A reset breaker has to sit in the face of a power strip, in a 21 mm long place in a row of modules. Datum: the centre of that place, on the face.

The breaker has an M10x1 neck, 6.4 mm long, with a flat 4.3 mm from its axis. Its case behind the neck is 26 mm across the row, 14 mm along it and 22 mm deep. A round panel nut, 14 mm across and 2.4 mm high, holds it. A separate cap nut, 20 mm across, then lies on the face and needs 2.4 mm of neck above it.

The housing's mouth is 37 mm wide, with a groove 41 mm wide from 1.2 to 4 mm deep. One neighbour has a tongue 36 x 1.2 x 1.5 mm to lap the seam; the other has a rebate 36.5 x 1.3 x 1.5 mm. Both start 4 mm below the face and rise from there. A thumb presses with 100 N. Flame class V0; 20,000 a year.

Of the neck's 6.4 mm, 2.4 must show above the face, which leaves 4 mm for the panel and its nut. The nut therefore lies in a well 14.6 mm across and 2.5 mm deep, over a 1.5 mm floor. The cap nut covers it, and the breaker stays fixed when the cap is taken off.

The hole has a flat 4.45 mm from its axis, so the breaker cannot turn while its nut is tightened.

The part is moulded in PC V0. Its 40.2 mm flanges, 2.5 mm thick, run in the housing's groove, and its flush front is 36.2 mm wide. The plate is 2 mm thick, and a skirt 1.5 mm thick hangs 4.5 mm below the flanges. The skirt stiffens the plate across the mouth against the thumb, and its inside, 15 mm along the row, clears the 14 mm case. A tongue at one end and a rebate at the other lap the seams.

CAD program (CadQuery, mm):

```python
"""Carrier."""

import cadquery as cq

MOUTH = 37
CARRIER_L = 21
FACE_STEP = 1.5
PLAY, SIDE_PLAY, DRAFT = 0.25, 0.4, 0.5
FLANGE_W, DECK, SKIRT, PLATE, SKIN, RIB = 40.2, 4, 4.5, 2, 1.5, 1
LAP, LAP_W, LAP_T, LAP_PLAY = 1.5, 36, 1.2, 0.1
NECK_D = 10
NECK_FLAT = 4.3
WELL_D = 14.6
WELL_H = 2.5
UP = (True, True, False)


def rebates(length, last=False):
    """Under a module's near end, for its neighbour's tongue; the last module has one at each end."""
    y = (length - LAP) / 2
    return (
        cq.Workplane("XY", origin=(0, 0, -DECK))
        .pushPoints([(0, -y), (0, y)] if last else [(0, -y)])
        .box(LAP_W + 2 * PLAY, LAP, LAP_T + LAP_PLAY, centered=UP)
    )


def deck(length, width, last=False):
    """The top of a module: a face between the lips, on flanges that run in the grooves. Modules butt, and every seam is lapped."""
    top = cq.Workplane("XY", origin=(0, 0, -DECK)).box(FLANGE_W, length, DECK - FACE_STEP, centered=UP)
    if not last:
        tongue = cq.Workplane("XY", origin=(0, (length + LAP) / 2, -DECK)).box(LAP_W, LAP, LAP_T, centered=UP)
        top = top.union(tongue)
    face = cq.Workplane("XY").rect(width, length).extrude(-FACE_STEP)
    return top.union(face).faces(">Z").edges().chamfer(0.2).cut(rebates(length, last))


def rounded(width, length, radius):
    return cq.Sketch().rect(width, length).vertices().fillet(radius)


def flat_module(length, last=False):
    width = MOUTH - 2 * SIDE_PLAY
    # a skirt carries a thumb's push across the channel
    skirt = (
        cq.Workplane("XY", origin=(0, 0, -DECK))
        .placeSketch(rounded(width, length - 2 * LAP, RIB + SKIN))
        .extrude(-SKIRT, taper=DRAFT)
    )
    hollow = (
        cq.Workplane("XY", origin=(0, 0, -DECK - SKIRT))
        .placeSketch(rounded(width - 2 * SKIN, length - 2 * (LAP + SKIN), RIB))
        .extrude(DECK + SKIRT - PLATE, taper=DRAFT)
    )
    return deck(length, width, last).union(skirt).cut(hollow)


plain = flat_module(CARRIER_L)

# the panel nut lies in a well under the cap
boss = cq.Workplane("XY").circle(WELL_D / 2 + SKIN).extrude(-DECK)
well = cq.Workplane("XY").circle(WELL_D / 2).extrude(-WELL_H)

# the flat keeps the breaker from turning
neck_r = NECK_D / 2 + 0.15
flat_x = NECK_FLAT + 0.15
flat_y = (neck_r**2 - flat_x**2) ** 0.5
neck = (
    cq.Workplane("XY")
    .moveTo(flat_x, -flat_y)
    .threePointArc((-neck_r, 0), (flat_x, flat_y))
    .close()
    .extrude(-DECK)
)

result = plain.union(boss).cut(well).cut(neck)
```
